A boat's turning fin is held at its chosen angle only by the friction of one screw. Something is needed between the screw's head and the fin.

- Screw: M4 × 16 button head, head 7.6 mm in diameter and 2.2 high.
- Fin: flat plate 1.9 mm thick with a 4.3 mm hole; its rounded end reaches about 8 mm from the hole's centre.
- Behind the fin are a 6 mm lug and a lock nut 5 mm high, which the thread must fill.
- Increase the friction that holds the fin, and do not mark its face.
- The outside is exposed to passing water and to hands, so no step or sharp edge.
- Fresh and salt water.
- Two per boat: 600 a year.

Friction holds better the further out it acts. A bare button head rubs at a mean radius of about 3 mm, a seat 14 mm in diameter at 5 mm. But nothing keeps the washer itself from turning: it goes round with the fin and slips under the screw's head, still at 3 mm. At the same screw tension the washer holds no more than a bare head. The extra hold therefore comes from the screw: its nut is tightened to 1.6 N m over its own drag, where a bare head would get 1 N m. With torque taken as 0.2 times tension times diameter, that is 2000 N of tension instead of 1250 N, and 1.6 times the tension holds 1.6 times the torque. An M4 screw of stainless A2-70 yields only near 3950 N (450 MPa on 8.78 mm²). A bare head tightened as hard would hold as much, but it would press on the fin's face with 65 MPa and rub it whenever the fin is turned. With 139 mm² of seat against 31 mm² under a bare head, the washer presses with 14 MPa, about a third of what a bare head does at 1 N m, and the head rubs on the washer instead. The seat also stays within the fin's rounded end.

The washer is turned from bar in one setting. 6061-T6, anodised, stands salt water.

It is 4 mm high and tapers as a cone from a 0.6 mm rim, so nothing catches. A well 7.9 mm wide sinks the screw's head by 2 mm of its 2.2. That leaves 2 mm of metal under the head. Lug, fin, floor and nut then add up to 14.9 mm, and the 16 mm screw fills the nut. The 4.2 mm hole keeps the washer centred on the screw.

CAD program (build123d, mm):

```python
"""Fin washer."""

from build123d import *

def outline(points, radius=0, plane=Plane.XY):
    """A sketch through the points, its corners rounded."""
    with BuildSketch(plane) as sketch:
        with BuildLine():
            Polyline(*points, close=True)
        make_face()
        if radius:
            fillet(sketch.vertices(), radius)
    return sketch.sketch


def half_section(*points):
    """The sketch of a turned piece through (diameter, z) points."""
    return outline([(d / 2, z) for d, z in points], plane=Plane.XZ)


def cone_washer(d, outside, high):
    """A turned washer that sinks a button head; z = 0 on its seat."""
    well, floor = 1.9 * d + 0.3, high / 2
    with BuildPart() as washer:
        revolve(half_section((d + 0.2, 0), (outside, 0), (outside, 0.6), (well + 1, high), (well, high), (well, floor), (d + 0.2, floor)), Axis.Z)
    return washer.part


FIN_WASHER = (4, 14, 4)  # screw, outside, height; it turns with the fin, so the hold comes from the screw, tightened to 1.6 N m

result = cone_washer(*FIN_WASHER)
```
